Every module we ship, 200,000 a year, carries its type, serial number and safety marks on its underside. Design the carrier for that print.

It goes into a shallow recess in nickel-plated zinc. The recess is 0.2 mm deep; its floor measures 16.1 × 28.5 mm, with corners rounded by about 1.3 mm. Take the middle of that floor as the datum.

The module slides into a close metal cage, label side included, and may be swapped many times. Nothing may stand above the surface round the recess. The case reaches 70 °C. It is applied by hand on the bench.

A cage that scrapes past on every swap decides the thickness. Adhesive polyester (PET), 0.1 thick, lies 0.1 below the surrounding metal, so the cage does not touch the print.

I make it 14.8 x 27.2. That leaves about 0.65 mm all round, enough to place it by hand without an edge climbing the recess's wall.

It is cut on a steel-rule die, so every corner is rounded, from 0.5 to 1.5; rounded corners also lift less easily. One corner is clipped, by 3.0 x 1.5.

CAD program (OpenSCAD, mm):

```openscad
// Label.
//
// Origin: the middle of the printed face, 0.1 outside the middle of the recess's floor.
// z points into the module, so the adhesive face is at z = LABEL_T.

$fn = 96;

LABEL_SIZE = [14.8, 27.2];
LABEL_T = 0.1;

// Corners x, y and radius; one is clipped.
function label_outline() =
    let (x = LABEL_SIZE[0] / 2, y = LABEL_SIZE[1] / 2)
    [[-x, -y, 1.5], [x - 3, -y, 0.5], [x, 1.5 - y, 0.5], [x, y, 0.8], [-x, y, 0.8]];

function xy(p) = [p[0], p[1]];
function unit(v) = v / norm(v);

// Convex outline, with a circle tangent to both sides at each corner.
module rounded_polygon(corners) {
    n = len(corners);
    hull()
        for (i = [0 : n - 1]) {
            p = xy(corners[i]);
            r = corners[i][2];
            u = unit(xy(corners[(i + n - 1) % n]) - p);
            v = unit(xy(corners[(i + 1) % n]) - p);
            translate(p + (u + v) * r / abs(cross(u, v)))
                circle(r = r);
        }
}

module label() {
    linear_extrude(height = LABEL_T)
        rounded_polygon(label_outline());
}

label();
```
